An M6 socket cap screw clamps a slotted steel tool holder, and its head is too small to bear on the slot by itself. We need a loose piece between the two.

Take the holder's top face as z = 0. The slot is 7 mm wide and the face 18 mm wide, with the screw in the middle. The head is 10 mm across and 6 mm high, with a fillet 6.8 mm across beneath it. Its underside must sit between z = 2 and 3.5, or the thread loses its hold or runs too deep. Fitters spin the screw in by its knurled head, so leave some of that free.

The screw pulls with 12 kN and turns under load. With no holder fitted, the piece is clamped on steel teeth with crests 0.5 mm wide, 2.5 mm apart. Coolant reaches it. Yearly need: 1,000.

Over a 7 mm slot, the bare head would press on the holder with about 800 MPa. A ring 15.5 mm across brings that down to 170 MPa and stays inside the 18 mm face.

A plain 3 mm washer would bend more over the slot. So the head sits in a recess 10.5 mm wide and 4 mm deep, on a floor 3 mm thick. The rim around it, 2.5 mm thick, stiffens the floor where it bridges the slot. At 7 mm high, it leaves 1 mm of the knurl free for the fingers.

The 6.6 mm hole is countersunk to 7.4 mm, so the fillet under the head does not ride on its edge.

Every face is round or flat, so the collar is turned and parted from bar. The turning head presses with about 340 MPa and the bare tooth crests with about 420 MPa, which calls for hardened 42CrMo4. It is blackened and oiled against rust.

CAD program (build123d, mm):

```python
"""Collar."""

from build123d import *

COLLAR_D, COLLAR_H = 15.5, 7
COLLAR_CHAMFER = 0.4
COLLAR_SEAT_D, COLLAR_SEAT_DEPTH = 10.5, 4
COLLAR_HOLE_D = 6.6
COLLAR_SINK_D = 7.4  # clears the fillet under the head

with BuildPart() as collar:
    with BuildSketch():
        Circle(COLLAR_D / 2)
    extrude(amount=COLLAR_H)
    chamfer(collar.edges().filter_by(GeomType.CIRCLE), COLLAR_CHAMFER)
    with Locations((0, 0, COLLAR_H)):
        CounterBoreHole(COLLAR_HOLE_D / 2, COLLAR_SEAT_D / 2, COLLAR_SEAT_DEPTH)
        with Locations((0, 0, -COLLAR_SEAT_DEPTH)):
            CounterSinkHole(COLLAR_HOLE_D / 2, COLLAR_SINK_D / 2, counter_sink_angle=90)

result = collar.part
```
